A robot's front railing lifts off for oversize loads. Besides its main posts it has two slim intermediate ones, which this brief covers (400 a year).

Datum: the post's lower end, on its axis; x points forward.
- Below: a fixed foot, 20 mm square, with a round spigot of 16 mm that stands 75 mm up into the post. The spigot's axis lies 0.5 mm behind the post's.
- Above: the underside of the top rail, at 225 mm.
- From the side: a 20 mm square middle bar, centred at 90 mm.
- The post must lock to its spigot without rattling, and come free with one hand tool from the front.
- Load: 140 N fore and aft at the top, from cargo leaning on the rail.
- Outdoors, in mud and rain.

To match the foot and slip over the spigot, the post is a 20 mm square tube with a 1.5 mm wall: its inside is 17 mm, 1 mm more than the spigot. It is mild steel, sawn square at 225 mm.

That millimetre would rattle, so a bolt takes it up. A 10.5 mm hole in the front wall holds the pilot of an M8 weld nut. The bolt presses on the spigot and draws the post's rear wall against it. The hole sits 30 mm up, well within the spigot's 75 mm and clear of the middle bar.

The hole also makes the weakest section. There 140 N × 195 mm = 27 N m gives about 75 MPa, even without counting the spigot inside, against a yield of 235 MPa. The nut is welded on before painting and masked.

CAD program (FreeCAD, mm):

```python
"""Thin post."""

import FreeCAD as App
import Part
from FreeCAD import Vector

WELD_NUT_HOLE = {8: 10.5, 12: 14.8}
DECK_Z = 840
TUBE, THIN_TUBE = 30, 20
RAIL_TOP_Z = 1225
RAIL_UNDER_Z = RAIL_TOP_Z - TUBE
FOOT_H = 100
CLAMP_UP = 30

THIN = {"w": THIN_TUBE, "h": THIN_TUBE, "wall": 1.5, "r": 3}
LENGTH = RAIL_UNDER_Z - DECK_Z - TUBE - FOOT_H


def rounded_bar(w, h, r, length):
    """A solid bar along Z, with its long edges rounded."""
    bar = Part.makeBox(w, h, length, Vector(-w / 2, -h / 2, 0))
    return bar.makeFillet(r, [e for e in bar.Edges if e.BoundBox.ZLength > length / 2])


def sawn(stock, length):
    """A length of stock along Z."""
    outside = rounded_bar(stock["w"], stock["h"], stock["r"], length)
    inside = rounded_bar(stock["w"] - 2 * stock["wall"], stock["h"] - 2 * stock["wall"], stock["r"] - stock["wall"], length)
    return outside.cut(inside)


post = sawn(THIN, LENGTH)
hole = Part.makeCylinder(WELD_NUT_HOLE[8] / 2, TUBE, Vector(0, 0, CLAMP_UP), Vector(1, 0, 0))

result = post.cut(hole)
Part.show(result)
```
